- Needed: 2,000 a year, one per gearbox.
- It draws two taper bearing cones together on the output shaft, and a shaft seal runs on it.
- Datum: the outer face of the front cone, distances towards the shaft end.
- Shaft: ground seat 40.025 mm from 0 to 3.7; relief 37.6 mm to 6; thread M40 x 1.5 from 6 to 13. At 13 is the shoulder on which the customer's hub seats. The hub may be wider than this part and must not touch it.
- Seal: 50 x 72 x 8, from 2.5 to 10.5, its lip at about 4.7. The lip needs a hard, smooth, concentric track.
- Only the front face can be reached with a tool.
- Up to 800 rpm, oil inside, wood dust outside.

A thread alone does not centre well enough for a seal lip. The nut therefore has a plain bore of 40.06 mm for its last 3.7 mm, which runs on the ground bearing seat with 0.035 mm of play. The thread is 6 mm long, with a 40.5 mm relief between the two. The nut is drawn tight with adhesive in the thread, which locks it and keeps the oil from leaking out between nut and shaft.

The outside is 50 mm, as the seal asks. C45 is turned from bar, induction-hardened under the lip and ground. The lip runs at only 2.1 m/s.

The length is 12.2 mm, so the front face stays 0.8 mm behind the shoulder and a wide hub seats on the shaft alone. Four 3 mm holes on a 45 mm circle take a face spanner. They are 4 mm deep and end well before the lip's track.

CAD program (CadQuery, mm):

```python
"""Preload nut. z = 0 is its front face, and z runs towards the bearing: the brief's datum, the cone's outer face, lies at z = 12.2.

X_SHOULDER and X_NUT count from the cone's inner face, negative towards the shaft end.
"""

import math
import cadquery as cq

LEAD_IN = 0.5
TAPER = (40, 68, 19)  # 32008
OUTPUT_SEAL = (50, 72, 8)
PILOT_L = 30
CASE_ANGLES = (0, 90, 180, 270)
SHOULDER_PROUD = 2
NUT_THREAD = 40
NUT_THREAD_L = 6
NUT_BACK = 0.8  # behind the shoulder, so that no hub touches the nut
NUT_PILOT, NUT_PILOT_L = TAPER[0] + 0.06, 3.7  # the bearing's seat centres the nut and the seal's track on it
NUT_HOLE, NUT_HOLE_L, NUT_HOLE_CIRCLE = 3, 4, 45  # for a face spanner
X_SHOULDER = -PILOT_L - SHOULDER_PROUD
X_NUT = X_SHOULDER + NUT_BACK
NUT_L = -TAPER[2] - X_NUT


def polar(radius, angle):
    return radius * math.cos(math.radians(angle)), radius * math.sin(math.radians(angle))


def on_circle(diameter, angles):
    return [polar(diameter / 2, a) for a in angles]


def corners(rows):
    """A turned outline as (radius, z) points, with its chamfers worked in."""
    points, out = [(row[0] / 2, row[1]) for row in rows], []
    for k, row in enumerate(rows):
        if len(row) == 2:
            out.append(points[k])
            continue
        for near in (points[k - 1], points[(k + 1) % len(rows)]):
            share = row[2] / math.dist(points[k], near)
            out.append(tuple(a + (b - a) * share for a, b in zip(points[k], near)))
    return out


def turned(rows):
    return cq.Workplane("XZ").polyline(corners(rows)).close().revolve(360, (0, 0, 0), (0, 1, 0))


def preload_nut_outline():
    relief, pilot = NUT_THREAD + 0.5, NUT_L - NUT_PILOT_L
    return [(NUT_THREAD, 0, 0.3), (OUTPUT_SEAL[0], 0, 0.6), (OUTPUT_SEAL[0], NUT_L, LEAD_IN), (NUT_PILOT, NUT_L, 0.3), (NUT_PILOT, pilot), (relief, pilot), (relief, NUT_THREAD_L),
            (NUT_THREAD, NUT_THREAD_L)]


holes = cq.Workplane("XY").pushPoints(on_circle(NUT_HOLE_CIRCLE, CASE_ANGLES)).circle(NUT_HOLE / 2).extrude(NUT_HOLE_L)
nut = turned(preload_nut_outline()).cut(holes)

result = nut
```
